- Carries the pile of a robot vacuum's main brush.
- A bought woven pile sleeve, 238 long with a 32 bore, is glued on over its full length. Outside it measures 47.2.
- An ABS plug closes each end and carries the bearing or the drive. The plugs' spigots will be made to suit the core.
- Bearings stand 254 apart. The brush runs at 1,400 rpm, with 0.12 N m in use and 0.3 N m in a jam.
- On deep carpet, 27 N may press on the middle.
- The chamber's wall is 1.4 from the pile, and the core's bow should stay well under that.
- 100,000 a year, at a low price.

This is a plain tube, so I look for a way to buy it as one. Moulding it would need a core pin 238 long. At half a degree of draft the bore would change by 2.1 mm in radius from end to end, and the two plugs would differ. Extruded tube has no draft, and sawing it to 238 is the only operation.

The outside is 32, for the sleeve. A 3 mm wall gives a 26 bore and a second moment of area of 29,000 mm⁴. With 27 N in the middle of 254 mm the core bows by 27 × 254³ / (48 × 2,300 × 29,000) = 0.14 mm, a tenth of the gap to the chamber. The jam torque is small for such a section.

ABS bonds to the ABS plugs with solvent cement, so the ends need no pins, screws or threads.

The part in build123d (millimetres):

```python
"""Brush core."""

import math
from build123d import *

BRUSH_X = 119
CORE_R = 16
CORE_WALL = 3


def disc(radius, *spots):
    return Sketch([Pos(*spot[:2]) * Face(Wire.make_circle(radius)) for spot in spots or [(0, 0)]])


def ring(inner, outer, *spots):
    return disc(outer, *spots) - disc(inner, *spots)


def prism(sketch, start, end, draft=0, on=Plane.XY):
    """The sketch at level start, extruded to level end and narrowing on its way by the draft."""
    base, way, solids = on.offset(start), on.z_dir * math.copysign(1, end - start), []
    for face in sketch.faces():
        solid = Solid.extrude(base * face, way * abs(end - start))
        if draft:
            sides = [f for f in solid.faces() if abs(f.normal_at().dot(way)) < 0.5]
            solid = solid.draft(sides, Plane(base.origin, z_dir=way), draft)
        solids.append(solid)
    return Part(solids)


def pad(sketch, start, end, draft=0, on=Plane.XY):
    add(prism(sketch, start, end, draft, on))


with BuildPart() as core:
    pad(ring(CORE_R - CORE_WALL, CORE_R), -BRUSH_X, BRUSH_X)

result = core.part
```
